Staff pull a robot's battery drawer out by a bent wire handle. Where each leg of the handle meets the thin drawer front, it needs a firm footing.

Datum: the outer face of the drawer front, on the leg's axis.
- The leg is a 6 mm rod with an M6 thread. It passes a 6.6 mm hole in 3.5 mm of aluminium sheet, and a nut draws it in from behind.
- There are two legs, 80 mm apart. The grip hangs 35 mm below them.
- A hard tug is 100 N in all.
- The outer side shows, and gets wet and salty.
- 400 a year, in black.

Without a shoulder the nut would pull the leg straight through the sheet. The foot is that shoulder: it screws onto the leg, and the nut clamps the sheet between them.

The grip hangs 35 mm below the legs, so a 100 N tug tips each foot with 50 x 35 = 1,750 N mm. A flange 22 mm across meets this with about 1,750 / 11 = 160 N at its edge, which the clamped sheet can carry. The flange is 3 mm thick.

Above it the foot narrows to 15 mm and is 8 mm long in all, which gives the M6 thread eight turns. It is a plain round part, turned and tapped from 6061 bar and anodised black. Chamfers of 1 mm take off the edges that fingers meet.

CAD program (FreeCAD, mm):

```python
"""Handle foot. Screwed onto a leg of the handle; a nut behind the drawer front draws it to the sheet."""

import FreeCAD as App
import Part
from FreeCAD import Vector

HANDLE_D = 6
FOOT_D = 15
FOOT_FLANGE = (22, 3)
FOOT_L = 8


def lead_in(part, size, *rims):
    """Chamfers the round edges about z that are given as (diameter, z)."""
    edges = [e for e in part.Edges if isinstance(e.Curve, Part.Circle)
             for d, z in rims
             if abs(2 * e.Curve.Radius - d) < 0.01 and (e.Curve.Center - Vector(0, 0, z)).Length < 0.01]
    return part.makeChamfer(size, edges)


flange_d, flange_h = FOOT_FLANGE
foot = Part.makeCylinder(flange_d / 2, flange_h)
foot = foot.fuse(Part.makeCylinder(FOOT_D / 2, FOOT_L)).removeSplitter()
foot = lead_in(foot, 1, FOOT_FLANGE, (FOOT_D, FOOT_L))
foot = foot.cut(Part.makeCylinder(HANDLE_D / 2, FOOT_L))

result = foot
Part.show(result)
```
